This piece closes the underside of a drone's sensor head, behind the scanner's window. Heights are above the ground; y is aft of the aircraft's centre and x to port.

The cover above ends in a rim at 108 mm. Its outline is 138 mm across at the widest and rounded to y = 141. Its skin is 1.2 mm thick and takes 2.2 mm tapping screws from both sides at y = 20 and 96, 113 mm up. Stay behind y = 2.5, to keep the scan clear. The scanner's body overhangs you to y = 16, with its lowest point at 95.5 mm. A camera lens, 27 mm across, points down at (0, 37) and ends at 95 mm. A USB panel socket with an M12 neck 9 mm long and a nut 15 mm across flats goes at (18, 95); it must not stick out below. Keep 80 mm of ground clearance.

It meets spray, grass and a 6 g landing shock. 150 a year.

Tabs, a recessed socket and a curved skin in one piece would need a costly mould for 150 a year, so I print it in PA12 nylon powder and paint it.

The pan continues the cover's outline with a 1.2 mm wall and meets the rim with a 0.2 mm gap. Its underside lies at 93 mm, which leaves 13 mm more ground clearance than asked and about 1 mm between the floor and the scanner.

Four tabs, 8 mm wide and 6 mm thick, stand up inside the cover's skin with a 0.3 mm gap. Each has a 1.7 mm pilot hole, in which the screw cuts its own thread.

A 29 mm hole surrounds the lens, whose end stays 2 mm above the underside. The socket sits in a well 26 mm across, on a 2 mm thick seat. Its neck ends 1 mm inside the underside, and there is room around the nut to turn it.

The model, in CadQuery:

```python
"""Camera tray."""

import math
import cadquery as cq

BODY_R = 163
USB_CLEAR = 12.3
COVER_ROWS = [  # height, nose, tail, half width at the nose and at the tail
    (108, -98, 141, 63, 73), (130, -96, 139.5, 61.7, 71.7), (152, -92, 136.5, 60.3, 70.3), (174, -83, 129, 58.5, 68.5),
    (192, -70, 118, 55, 64), (205, -54, 105, 49, 56), (214, -30, 84, 35, 40)]
TRAY_ROWS = [(93, -80, 124, 46, 55), (99, -91, 135, 57, 66), (107.8, -97.5, 140.5, 62.5, 72.5)]
COVER_TOP = COVER_ROWS[-1][0]
TRAY_Z = TRAY_ROWS[0][0]
COVER_WALL, COVER_FULLNESS = 1.2, 3  # the cover's flanks have draft down to the rim
NOTCH_W = 45
TRAY_SCREW_YS, TRAY_SCREW_Z, TAB_W, TAB_H, TAB_T, TAB_GAP = (-56, 20, 96), 113, 8, 12, 6, 0.3
LIDAR_Y = -20
LIDAR_L = 72
BULKHEAD_Y = LIDAR_Y + LIDAR_L / 2
BULKHEAD_T = 6
CAMERA = 30
LENS_BARREL = (27, 15)
DATA_SOCKET_AT, DATA_SOCKET_Z, DATA_WELL_D, DATA_WELL_T = (18, 95), 103, 26, 2
TAPPING_PILOT = 1.7


def polar(radius, angle):
    return radius * math.cos(math.radians(angle)), radius * math.sin(math.radians(angle))


def fairing(rows, wall=0):
    """A smooth body through level, egg-shaped sections; with a wall, the room inside it."""
    sections = []
    for k, (z, nose, tail, fore, aft) in enumerate(rows):
        below, above = rows[max(k - 1, 0)], rows[min(k + 1, len(rows) - 1)]
        leans = [(below[i] - above[i]) / (above[0] - below[0]) for i in (2, 4)]
        sink = wall * math.sin(math.atan(leans[1]))
        along, across = (wall * math.hypot(1, lean) - sink * lean for lean in leans)
        points = []
        for angle in range(90, 450, 18):
            c, s = polar(1, angle)
            u, v = polar((abs(c) ** COVER_FULLNESS + abs(s) ** COVER_FULLNESS) ** (-1 / COVER_FULLNESS), angle)
            points.append((u * ((fore + aft) / 2 + v * (aft - fore) / 2 - across), (nose + tail) / 2 + v * ((tail - nose) / 2 - along)))
        sections.append(cq.Workplane("XY", origin=(0, 0, z - sink)).spline(points, periodic=True, makeWire=True).val())
    body = cq.Workplane(obj=cq.Solid.makeLoft(sections))
    if wall:
        body = body.intersect(
            cq.Workplane("XY", origin=(0, 0, TRAY_Z + wall))
            .rect(2 * BODY_R, 2 * BODY_R)
            .extrude(COVER_TOP - TRAY_Z - 2 * wall)
        )
    return body


def tray_screw_seats(inset):
    """A plane for each tray screw, inset from the cover's skin and facing outward."""
    skin, seats = fairing(COVER_ROWS), []
    flank = skin.faces("not %PLANE").val()
    for y in TRAY_SCREW_YS:
        line = cq.Edge.makeLine(cq.Vector(-BODY_R, y, TRAY_SCREW_Z), cq.Vector(BODY_R, y, TRAY_SCREW_Z))
        for hit in line.intersect(skin.val()).Vertices():
            place = hit.Center()
            normal = flank.normalAt(place)
            seats.append(cq.Plane(place - normal * inset, cq.Vector(0, 0, 1).cross(normal), normal))
    return seats


def underside_pan():
    """The black underside, with tabs that stand inside the cover's rim."""
    outside, room, within = fairing(TRAY_ROWS), fairing(TRAY_ROWS, COVER_WALL), fairing(TRAY_ROWS, COVER_WALL / 2)
    pan = outside.cut(room)

    root_h = TRAY_SCREW_Z - TRAY_Z
    for seat in tray_screw_seats(COVER_WALL + TAB_GAP):
        root = cq.Workplane(seat).center(0, -root_h / 2).rect(TAB_W, root_h).extrude(-TAB_T).intersect(within)
        tab = cq.Workplane(seat).rect(TAB_W, TAB_H).extrude(-TAB_T)
        pilot = cq.Workplane(seat).circle(TAPPING_PILOT / 2).extrude(-(TAB_T + 1))
        pan = pan.union(root).union(tab).cut(pilot)

    lens = cq.Workplane("XY").center(0, BULKHEAD_Y + BULKHEAD_T + CAMERA / 2)
    pan = pan.cut(lens.circle(LENS_BARREL[0] / 2 + 1).extrude(COVER_TOP))

    well = cq.Workplane("XY", origin=(*DATA_SOCKET_AT, TRAY_Z))  # well for the data socket
    return (
        pan.union(well.circle(DATA_WELL_D / 2 + COVER_WALL).extrude(DATA_SOCKET_Z - TRAY_Z))
        .cut(well.circle(DATA_WELL_D / 2).extrude(DATA_SOCKET_Z - DATA_WELL_T - TRAY_Z))
        .cut(well.circle(USB_CLEAR / 2).extrude(COVER_TOP - TRAY_Z))
    )


result = underside_pan().intersect(
    cq.Workplane("XY", origin=(0, LIDAR_Y + NOTCH_W / 2, 0))
    .box(2 * BODY_R, 2 * BODY_R, COVER_TOP, centered=(True, False, False))
)
```
